Each wing of our swimming robot has a flat outer panel that must not bend, and this part keeps it so. We need 20 a year, and one shape should serve left and right.

Datum: mid-wing at the body's top edge, x towards the tail, y outward. The panel is 0.35 mm PET with two soft films, 0.34 mm together, glued beneath it; this part goes under the films. They must stay free inboard of y = 29.5, where they work as a muscle, and the wing bends up to y = 24.

The panel's edge runs in arcs from (−47, 5) through (−45.5, 32.5), (−41, 62), (−25, 62), (−9, 60), (15, 51.5), (38, 39), (42.5, 33.5) and (45, 25.5). Underneath, a carbon strip will cover y = 30 to 36 over 76 mm, and an acrylic blade everything beyond 36.5.

The films pull inward with 0.148 N/mm, and the wing's torque peaks at 5.9 N mm. Everything works in sea water.

The films pull on their bond to the panel all the time, so I clamp them from below as well, with a second sheet of the panel's own PET, 0.35 mm thick. Two equal sheets at least double the panel's bending stiffness, and more as far as the films carry shear between them.

The brace starts in a straight edge at y = 29.5, right at the muscle's border, so that the films are held up to the line where they begin to work. That is more than 5 mm outboard of the bending zone, which stays free. From there it follows the panel's outline to the rim and gives the carbon strip and the blade one flat face to bond to.

The shape has no holes or steps. It is laser-cut from film, and turned over it fits the other wing.

The model, in CadQuery:

```python
"""Window brace. Keeps the wing flat outside the window, and clamps the membranes to it."""

import cadquery as cq

ROOT_RUN = 5
BRACE_T = 0.35
ROOT_L = 94
FRONT_ARC = [(-ROOT_L / 2, ROOT_RUN), (-45.5, 32.5), (-41, 62)]
SEAM_ARC = [FRONT_ARC[-1], (-25, 62), (-9, 60)]
OUTER_ARC = [SEAM_ARC[-1], (15, 51.5), (38, 39)]
CORNER_ARC = [OUTER_ARC[-1], (42.5, 33.5), (45, 25.5)]
WINDOW_W = 25
WINDOW_Y = 17
WINDOW_TO = WINDOW_Y + WINDOW_W / 2


def muscle_flat():
    """The outline that frame and membranes share."""
    flat = cq.Workplane("XY").moveTo(*FRONT_ARC[0])
    for arc in (FRONT_ARC, SEAM_ARC, OUTER_ARC, CORNER_ARC):
        flat = flat.threePointArc(*arc[1:])
    return flat.lineTo(ROOT_L / 2, ROOT_RUN).close()


strip = (
    cq.Workplane("XY")
    .center(0, (WINDOW_TO + ROOT_L) / 2)
    .rect(2 * ROOT_L, ROOT_L - WINDOW_TO)
    .extrude(BRACE_T)
)

brace = muscle_flat().extrude(BRACE_T).intersect(strip)

result = brace
```
